This is the body of a single-use 50 ml pump syringe; 30 million are needed a year. Distances run from its open rear end.

- Piston: two rubber rings, 28.7 mm (front) and 28.6 mm across, each needing 0.25 to 0.35 mm of squeeze a side. Fully in, the front ring's leading edge is at 122.5 mm. The face, a 15° cone rising to the centre, would meet the bore at 123 mm.
- Plunger rod: 26.8 mm across, with a 27.7 mm disc that must pass in at assembly and then be stopped at about 6 mm.
- Outlet: central male Luer lock, ISO 80369-7; residue 0.2 ml at most.
- Pump: clamp for 30.0 to 31.5 mm; slot for a rear finger flange 3.0 to 3.4 mm thick, up to 54 mm across.
- Load: 2 bar inside; 138 N shared by two fingers, 22 mm off the axis.
- Contents visible, marked per ml.
- Ethylene oxide sterilised.

The rings fix the bore at 28.0 mm, widening to 28.1 mm at the mouth so that the core comes free. Clear medical polypropylene, injection moulded, shows the liquid and stands the sterilising. The 1.2 mm front wall, 1.05 mm at the ticks, carries at most 0.2 × 14 / 1.05 = 2.7 MPa of hoop stress at 2 bar, and the outside stays between 30.4 and 31.3 mm for the clamp.

The end wall copies the piston's 15° cone, leaving mainly the narrow passage as residue. Ticks stand 1.62 mm apart, since 1 ml fills that length of bore; at 0.15 mm deep they strip from a seamless cavity.

Two bead crescents narrow the mouth to 27.1 mm. They lie between the wings and fade into the bore, so the mouth springs oval to let the disc in. The ramp is 10° on the way in and 45° on the way out.

The flange is 2.7 mm thick, 3.2 mm over its grip ribs. Twenty teeth below the Luer collar hold the barrel still while the thread core unscrews.

The model, in CadQuery:

```python
"""Barrel."""

import cadquery as cq
from math import cos, pi, radians, sin, sqrt, tan

CAPACITY = 50  # ml
BORE_R, BORE_L, WALL, END_WALL = 14, 123, 1.2, 1.5  # bore and wall at the front end
TUBE_DRAFT = 0.2  # degrees, outside
BORE_TAPER = 0.05  # a side, toward the mouth: frees the core, and keeps seal and dose even
SHOULDER_FILLET, BORE_FILLET, FLANGE_FILLET = 1, 0.6, 1.4
TUBE_R = BORE_R + WALL
ML = 1000 / (pi * BORE_R**2)  # travel for 1 ml
SLOPE = tan(radians(15))  # of the shoulder, the end wall and the piston's face
LEAD_IN, LEAD_IN_L = 0.6, 1.5  # at the mouth
BEAD_R, BEAD_Z, BEAD_LAND, BEAD_FILLET = 13.55, 6, 0.6, 0.4  # crest of the retaining bead
BEAD_IN, BEAD_OUT = 10, 45  # degrees, its ramps toward the mouth and toward the tip
BEAD_OFFSET, BEAD_ARC = 1.5, 120  # two crescents between the wings, which fade into the bore so that the mouth can spring oval
FLANGE_R, FLANGE_T, WING_END, WING_CORNER = 25.5, 2.7, 21, 2.5
FLANGE_WAIST, WAIST_FILLET = 18.5, 25  # where the straight sides meet, and their blend
FLANGE_DRAFT = 1  # degrees, of its edge
WING_ANGLE = -45  # the wings lie on the diagonal of the mould
GRIP_R, GRIP_PITCH, GRIP_W, GRIP_H = 24.6, 2.2, 1.2, 0.5
GRIP_ARCS = 42, 54, 68, 88  # degrees, from the wing's end inward
TIP_Z, LUER_D, LUER_TAPER, LUER_L, LUER_PROUD = 137.2, 3.96, 0.06, 9, 2.2
OUTLET_R, INLET_R = 1.1, 1.25  # the two ends of the passage
THREAD_D, CREST_D, THREAD_LEAD, THREAD_STARTS = 8, 7, 5, 2  # right hand, pitch 2.5
CREST_W, FLANK = 0.4, 25  # the thread's section
MOUTH_R, MOUTH_L = 4.5, 0.9  # the collar's countersink, in which the thread runs out
LUER_FILLET = 0.3  # at the cone's tip and root, and round the collar
COLLAR_R, COLLAR_Z, FLOOR_Z = 4.9, TIP_Z - LUER_PROUD, TIP_Z - LUER_L
RIM_R, RIM_Z, RIM_ROOT, RIM_EDGE = 7.5, 133.6, 1.6, 0.9
TEETH, TEETH_R, TEETH_ROOT_R, TOOTH_LAND = 20, 7.3, 6.45, 0.4
TICKS, TICK_R, TICK_DEPTH = {10: 32, 5: 25, 1: 17}, 0.4, 0.15
SCALE_ANGLE = WING_ANGLE - 55
FRONT_RING_BACK = 0.5
ZERO_Z = BORE_L - FRONT_RING_BACK  # the scale starts at the front ring's leading edge


def cone(r):
    """Rise of the end wall and of the piston's face, from the bore in to radius r."""
    return (BORE_R - r) * SLOPE


def tube(z):
    """Outside radius of the barrel at height z."""
    return TUBE_R + (BORE_L - z) * tan(radians(TUBE_DRAFT))


def turned(x, y, angle):
    """The point (x, y), turned about the origin by an angle in degrees."""
    a = radians(angle)
    return x * cos(a) - y * sin(a), x * sin(a) + y * cos(a)


def about_z(part, angle):
    """A part turned about the barrel's axis."""
    return part.rotate((0, 0, 0), (0, 0, 1), angle)


def flange_outline():
    x, y = sqrt(FLANGE_R**2 - (WING_END / 2) ** 2), WING_END / 2
    return (
        cq.Sketch()
        .arc((x, -y), (FLANGE_R, 0), (x, y))
        .segment((x, y), (0, FLANGE_WAIST))
        .segment((0, FLANGE_WAIST), (-x, y))
        .arc((-x, y), (-FLANGE_R, 0), (-x, -y))
        .segment((-x, -y), (0, -FLANGE_WAIST))
        .segment((0, -FLANGE_WAIST), (x, -y))
        .assemble()
        .reset()
        .vertices(">X or <X")
        .fillet(WING_CORNER)
        .reset()
        .vertices(">Y or <Y")
        .fillet(WAIST_FILLET)
        .reset()
    )


def lock_thread():
    """One start of the collar's thread, from within its floor to its run-out in the countersink."""
    z, depth = FLOOR_Z - MOUTH_L, (COLLAR_R - CREST_D / 2) / 2
    root_w = CREST_W + 2 * depth * tan(radians(FLANK))
    r = CREST_D / 2
    helix = cq.Wire.makeHelix(THREAD_LEAD, COLLAR_Z + MOUTH_L - z, r, center=cq.Vector(0, 0, z))
    return (
        cq.Workplane("XZ")
        .polyline([(r, z - CREST_W / 2), (r + depth, z - root_w / 2), (r + depth, z + root_w / 2), (r, z + CREST_W / 2)])
        .close()
        .sweep(cq.Workplane(obj=helix), isFrenet=True)
    )


def bead():
    """One crescent of the retaining bead, turned about an axis beside the barrel's."""
    depth = WALL / 2
    r = BEAD_R + BEAD_OFFSET
    crest = (r, BEAD_Z)
    section = (
        cq.Sketch()
        .polygon([
            crest,
            (r, BEAD_Z - BEAD_LAND),
            (r + depth, BEAD_Z - BEAD_LAND - depth / tan(radians(BEAD_IN))),
            (r + depth, BEAD_Z + depth / tan(radians(BEAD_OUT))),
            crest,
        ])
        .vertices("<X")
        .fillet(BEAD_FILLET)
        .reset()
    )
    crescent = cq.Workplane("XZ").placeSketch(section).revolve(BEAD_ARC, (0, 0, 0), (0, 1, 0))
    return about_z(crescent, -BEAD_ARC / 2).translate((-BEAD_OFFSET, 0, 0))


shoulder_z, ring_z, mouth_r = BORE_L + END_WALL, BORE_L + cone(THREAD_D / 2), BORE_R + BORE_TAPER
shoulder, tip, root = (TUBE_R, shoulder_z + cone(TUBE_R)), (LUER_D / 2, TIP_Z), ((LUER_D + LUER_TAPER * LUER_L) / 2, FLOOR_Z)
rim = (COLLAR_R, RIM_Z - RIM_ROOT / 2), (RIM_R, RIM_Z - RIM_EDGE / 2), (RIM_R, RIM_Z + RIM_EDGE / 2), (COLLAR_R, RIM_Z + RIM_ROOT / 2)
thread, crescent = lock_thread(), bead()

# Tube, shoulder, lock collar with its rim, Luer cone, passage, end wall and lead-in
section = cq.Sketch().polygon([
    (mouth_r + LEAD_IN, 0), (tube(0), 0), shoulder, (COLLAR_R, shoulder_z + cone(COLLAR_R)), *rim,
    (COLLAR_R, COLLAR_Z), (THREAD_D / 2, COLLAR_Z), (THREAD_D / 2, FLOOR_Z), root, tip,
    (OUTLET_R, TIP_Z), (INLET_R, BORE_L + cone(INLET_R)), (BORE_R, BORE_L), (mouth_r, LEAD_IN_L),
    (mouth_r + LEAD_IN, 0),
])
corners = [(shoulder, SHOULDER_FILLET), ((BORE_R, BORE_L), BORE_FILLET)]
corners += [(point, LUER_FILLET) for point in (tip, root, *rim)]
for point, radius in corners:
    section = section.vertices(cq.selectors.NearestToPointSelector((*point, 0))).fillet(radius).reset()
barrel = cq.Workplane("XZ").placeSketch(section).revolve(360, (0, 0, 0), (0, 1, 0))

# Retaining bead
for i in range(2):
    barrel = barrel.union(about_z(crescent, WING_ANGLE + 90 + 180 * i))

# Toothed ring at the foot of the collar
tooth = [turned(TEETH_ROOT_R, 0, -180 / TEETH), (TEETH_R, -TOOTH_LAND / 2), (TEETH_R, TOOTH_LAND / 2)]
ring = (
    cq.Workplane("XY", origin=(0, 0, ring_z))
    .circle(THREAD_D / 2)
    .polyline([turned(*p, 360 * i / TEETH) for i in range(TEETH) for p in tooth])
    .close()
    .extrude(FLOOR_Z - ring_z)
)
barrel = barrel.union(ring)

# Lock thread, and the countersink that leads the hub's lugs into it
for i in range(THREAD_STARTS):
    barrel = barrel.union(about_z(thread, 360 * i / THREAD_STARTS))
run = MOUTH_R - CREST_D / 2
countersink = (
    cq.Workplane("XZ")
    .polyline([
        (MOUTH_R - 2 * run, COLLAR_Z - 2 * MOUTH_L),
        (MOUTH_R + 2 * run, COLLAR_Z + 2 * MOUTH_L),
        (MOUTH_R - 2 * run, COLLAR_Z + 2 * MOUTH_L),
    ])
    .close()
    .revolve(360, (0, 0, 0), (0, 1, 0))
)
barrel = barrel.cut(countersink)

# Finger flange and its grip ribs
flange = (
    cq.Workplane("XY")
    .placeSketch(flange_outline())
    .extrude(FLANGE_T, taper=FLANGE_DRAFT)
    .cut(cq.Workplane("XY").circle(TUBE_R).extrude(FLANGE_T))
)
barrel = barrel.union(about_z(flange, WING_ANGLE))
barrel = (
    barrel.edges("%CIRCLE")
    .filter(lambda e: abs(e.Center().z - FLANGE_T) < 0.01 and abs(e.radius() - tube(FLANGE_T)) < 0.01)
    .fillet(FLANGE_FILLET)
)
ribs = cq.Workplane("XY", origin=(0, 0, FLANGE_T))
for i, arc in enumerate(GRIP_ARCS):
    r, half = GRIP_R - i * GRIP_PITCH, GRIP_W / 2
    ribs = (
        ribs.moveTo(*turned(r + half, 0, -arc / 2))
        .threePointArc((r + half, 0), turned(r + half, 0, arc / 2))
        .threePointArc(turned(r, half, arc / 2), turned(r - half, 0, arc / 2))
        .threePointArc((r - half, 0), turned(r - half, 0, -arc / 2))
        .threePointArc(turned(r, -half, -arc / 2), turned(r + half, 0, -arc / 2))
        .close()
    )
ribs = ribs.extrude(GRIP_H)
for i in range(2):
    barrel = barrel.union(about_z(ribs, WING_ANGLE + 180 * i))

# Graduation, as shallow round grooves
steps = {ZERO_Z - ml * ML: max(step for step in TICKS if ml % step == 0) for ml in range(CAPACITY + 1)}
for step, arc in TICKS.items():
    grooves = (
        cq.Workplane("XZ")
        .pushPoints([(tube(z) + TICK_R - TICK_DEPTH, z) for z in steps if steps[z] == step])
        .circle(TICK_R)
        .revolve(arc, (0, 0, 0), (0, 1, 0))
    )
    barrel = barrel.cut(about_z(grooves, SCALE_ANGLE - arc / 2))

result = barrel
```
